- Turns to raise and lower the carriage of a syringe pump; it hangs from its top, with the lower end free.
- Datum: underside of the lower bearing, heights in mm.
- Above: two 608 bearings, bore 8, with a shim, 15.2 high in all; then a thin lock nut M8 x 1, 4 high.
- A belt pulley, 48 teeth 2GT, bore 5, stands from 21.8 to 36.8; the middle of its belt is at 32.3. Its M3 set screw is at 24.8.
- Below: two plastic nuts, Tr12 with 6 lead in two starts, work between 20 and 124 below the datum.
- Pull 150 N down or 67 N up; torque 340 N mm.
- Greased, indoors, occasional damp. Must not rust.
- Quantity: 1,000 a year.

Torque and pull are small: 150 N over the 36 mm² core of the M8 thread is 4 MPa, and 340 N mm gives about 14 MPa in a round 5 mm end, a little more at its flat. The belt loads that end more: 340 N mm at the pulley's 15.3 mm radius takes 22 N, and a belt tensioned to pull the screw sideways with twice that, 45 N, 11 mm above the foot of the 5 mm end, bends it with 500 N mm, or 41 MPa. Even trebled by the sharp corner there, that is about half the fatigue strength of 303, some 240 MPa. So free-cutting stainless 303 will do, turned and passivated.

A 12 mm collar meets the lower bearing. The 8 mm journal runs through both bearings, and its last 7.5 mm is threaded M8 x 1, starting 1.5 mm inside the stack so that the nut clamps the inner rings against the collar. Under downward load the screw hangs from that nut, in tension, and cannot buckle.

Above it a 5 mm end takes the pulley, with a flat for the set screw.

The thread is 109 mm long and ends 125 mm below the datum, which covers the nuts' whole range. Between thread and collar a 9 mm relief, turned to 8.2 mm, lies below the 8.5 mm root, so both starts run out freely.

The part in build123d (millimetres):

```python
"""Lead screw. Its shoulder, at z = 0, meets the lower of two bearings; it hangs from the lock nut above them."""

from math import radians, tan
from build123d import *

CARRIAGE_Z = 48
SCREW_D = 12
LEAD = 6
STARTS = 2
SCREW_ROOT_D = 8.5
GROOVE_TIP = 1.05
FLANK = 15
THREAD_PITCH = LEAD // STARTS
NUT_PLAY = 0.14  # a spring pushes the two nuts this much further apart than whole pitches, each onto its own flank
BEARING_BORE = 8
BEARING_W = 7
SHIM_T = 1.2
WAVE_H = 1.6
BEARINGS_L = 2 * BEARING_W + SHIM_T
UPPER_Z = 163
UPPER_H = 19
DECK_Z = UPPER_Z + UPPER_H
THREAD_L, RELIEF_L, COLLAR_L, LOCK_L, STUB_L = 109, 9, 7, 6, 15
SHOULDER_Z = DECK_Z - WAVE_H - BEARINGS_L
SHAFT_D = 5
SHAFT_FLAT = 2


def turned(*points):
    """Revolves an outline of (radius, z) about z."""
    with BuildPart() as part:
        with BuildSketch(Plane.XZ):
            with BuildLine():
                Polyline(*points, close=True)
            make_face()
        revolve(axis=Axis.Z)
    return part.part


def thread_turn(root_d, crest_d):
    """One turn of a trapezoidal groove, from its root to just past the crest."""
    root, mouth = root_d / 2, crest_d / 2 + (0.2 if crest_d > root_d else -0.2)
    half = GROOVE_TIP / 2 + abs(mouth - root) * tan(radians(FLANK))
    with BuildPart() as turn:
        with BuildSketch(Plane.XZ):
            with BuildLine():
                Polyline((root, -GROOVE_TIP / 2), (mouth, -half), (mouth, half), (root, GROOVE_TIP / 2), close=True)
            make_face()
        sweep(path=Edge.make_helix(LEAD, LEAD, root), is_frenet=True)
    return turn.part


SCREW_TIP = -COLLAR_L - RELIEF_L - THREAD_L
SCREW_TOP = BEARINGS_L + LOCK_L + STUB_L
SCREW_PHASE = (CARRIAGE_Z + (THREAD_PITCH + NUT_PLAY) / 2 - SHOULDER_Z) % THREAD_PITCH

r, neck, stub = SCREW_D / 2, SCREW_ROOT_D / 2 - 0.15, BEARINGS_L + LOCK_L
groove = thread_turn(SCREW_ROOT_D, SCREW_D)
with BuildPart() as screw:
    add(turned((0, SCREW_TIP), (r - 1, SCREW_TIP), (r, SCREW_TIP + 1), (r, -COLLAR_L - RELIEF_L), (neck, -COLLAR_L - RELIEF_L), (neck, -COLLAR_L), (r, -COLLAR_L),
               (r, 0), (BEARING_BORE / 2, 0), (BEARING_BORE / 2, stub - 0.5), (BEARING_BORE / 2 - 0.5, stub), (SHAFT_D / 2, stub),
               (SHAFT_D / 2, SCREW_TOP - 0.5), (SHAFT_D / 2 - 0.5, SCREW_TOP), (0, SCREW_TOP)))
    for turn in range((SCREW_TIP - LEAD) // THREAD_PITCH, -(COLLAR_L + RELIEF_L) // THREAD_PITCH + 1):
        add(Pos(0, 0, SCREW_PHASE + turn * THREAD_PITCH) * groove, mode=Mode.SUBTRACT)
    with Locations((SHAFT_FLAT, 0, stub + 1)):
        Box(SHAFT_D, SHAFT_D, STUB_L, align=(Align.MIN, Align.CENTER, Align.MIN), mode=Mode.SUBTRACT)

result = screw.part
```
